- Closes the underside of a drone's motor housing against spray and rinsing, and carries the nozzle's rod.
- Datum: the housing's rim and the rotor's axis, x pointing away from the craft.
- Rim: 88 mm across, with a flat gasket squeezed to 0.8 mm. Four M3 threads on a 37.5 mm radius at 45°.
- Inside, a motor plug spans x = 2 to 12 and y = ±12.5; its underside is 2.2 mm above the rim.
- A status lamp inside, at (-20, 13), must be visible from below through a lens with a 6.9 mm shank.
- Rod adapter below: 36 mm flange, 3 mm thick, held by three 2.9 x 9.5 mm tapping screws on a 13.5 mm radius at 60°, 180° and 300°.
- Side load: 10 N at the nozzle's tip, 209 mm below the rim.
- 8,000 a year.

The adapter's screws need depth, but two of them stand right under the motor plug. So the cover is a shallow dish. The underside of its floor lies 7.2 mm below the sealing face, and the three screw bosses rise from it to end 0.7 mm under the plug. On a flat cover the same bosses would hit it.

I mould it in PA6-GF30 with a 2.5 mm wall. The sealing flange is 88 mm across and flat, with four 3.4 mm holes. The mould parts on that face.

The bosses are 6.5 mm across with 2.4 mm pilot holes, 7.5 mm deep. The screws reach 6.5 mm in. Each hole stays closed by 2 mm at its end, so no liquid gets in along a thread. The side load is about 2 N m, some 50 N on the worst screw.

A 7 mm hole under the lamp takes the bonded lens.

The model, in build123d:

```python
"""Pod cover, the way up it is fitted. z = 0 lies 16 mm above the housing's rim, on the rotor's axis."""

import math
from collections import namedtuple
from build123d import *

DRAFT = 0.6  # on mouldings
CLEAR = {3: 3.4, 4: 4.5, 5: 5.5}  # clearance holes, ISO 273 medium
PITCH = {3: 0.5, 4: 0.7, 5: 0.8, 6: 1}
SHELL = 2.5
POD_D = 89
POD_RIM_Z = -16
COVER_SCREW_R = 37.5
COVER_SCREW_ANGLES = (45, 135, 225, 315)
GASKET_T = 1
GASKET_SQUEEZE = 0.2
COVER_Z = POD_RIM_Z - GASKET_T + GASKET_SQUEEZE
COVER_LOW, DISH_R = -24, (33.5, 30.5)
LENS_AT = (-20, 13)
LENS_D = 7
ADAPTER_SCREW_R = 13.5
ADAPTER_SCREW_ANGLES = (60, 180, 300)
PILOT_D = 2.4
UP, DOWN = (0, 0, 1), (0, 0, -1)
STANDING = (Align.CENTER, Align.CENTER, Align.MIN)
Bore = namedtuple("Bore", "at way d depth kind", defaults=["drill"])  # kind: drill, ream, tap or blind tap


def slope(degrees):
    return math.tan(math.radians(degrees))


def polar(radius, degrees, z=0):
    return (radius * math.cos(math.radians(degrees)), radius * math.sin(math.radians(degrees)), z)


def toward(at, way):
    """The place whose z points along way."""
    return Location(Plane(origin=at, z_dir=way))


def outline(points, plane=Plane.XZ, radius=0):
    """A closed sketch through the points, with rounded corners if a radius is given."""
    with BuildSketch(plane) as sketch:
        Polygon(*points, align=None)
        if radius:
            fillet(sketch.vertices(), radius)
    return sketch.sketch


def post(at, way, d, length, draft=0, mode=Mode.ADD):
    """A round feature of the part being built, d across at its foot, narrowing by the draft."""
    with Locations(toward(at, way)):
        if draft:
            Cone(d / 2, d / 2 - length * slope(draft), length, align=STANDING, mode=mode)
        else:
            Cylinder(d / 2, length, align=STANDING, mode=mode)


def bores(holes):
    """Machined holes of the part being built. A blind thread has three pitches of tap drill, and its point, beyond it."""
    for hole in holes:
        post(hole.at, hole.way, hole.d, hole.depth, mode=Mode.SUBTRACT)
        if hole.kind == "blind tap":
            core, depth = hole.d - PITCH[hole.d], hole.depth + 3 * PITCH[hole.d]
            post(hole.at, hole.way, core, depth, mode=Mode.SUBTRACT)
            with Locations(toward(Vector(hole.at) + Vector(hole.way) * depth, hole.way)):
                Cone(core / 2, 0, 0.3 * core, align=STANDING, mode=Mode.SUBTRACT)


COVER_SCREWS = [polar(COVER_SCREW_R, angle)[:2] for angle in COVER_SCREW_ANGLES]
ADAPTER_SCREWS = [polar(ADAPTER_SCREW_R, angle)[:2] for angle in ADAPTER_SCREW_ANGLES]


def cover_room():
    with BuildPart() as part:
        revolve(outline([(0, COVER_LOW + SHELL), (DISH_R[1] - 1.2, COVER_LOW + SHELL), (DISH_R[0] - 1.2, COVER_Z), (0, COVER_Z)]))
    return part.part


rim = POD_D / 2 - 0.5
with BuildPart() as part:
    revolve(outline([(0, COVER_LOW), (DISH_R[1], COVER_LOW), (DISH_R[0], COVER_Z - SHELL), (rim - 1.2, COVER_Z - SHELL), (rim, COVER_Z - 1), (rim, COVER_Z), (0, COVER_Z)]))
    add(cover_room(), mode=Mode.SUBTRACT)
    for x, y in ADAPTER_SCREWS:
        post((x, y, COVER_LOW + SHELL), UP, 6.5, 7, 2 * DRAFT)
        post((x, y, COVER_LOW), UP, PILOT_D, 7.5, mode=Mode.SUBTRACT)
    bores([*(Bore((x, y, COVER_Z), DOWN, CLEAR[3], SHELL) for x, y in COVER_SCREWS), Bore((*LENS_AT, COVER_LOW), UP, LENS_D, SHELL)])

result = part.part
```
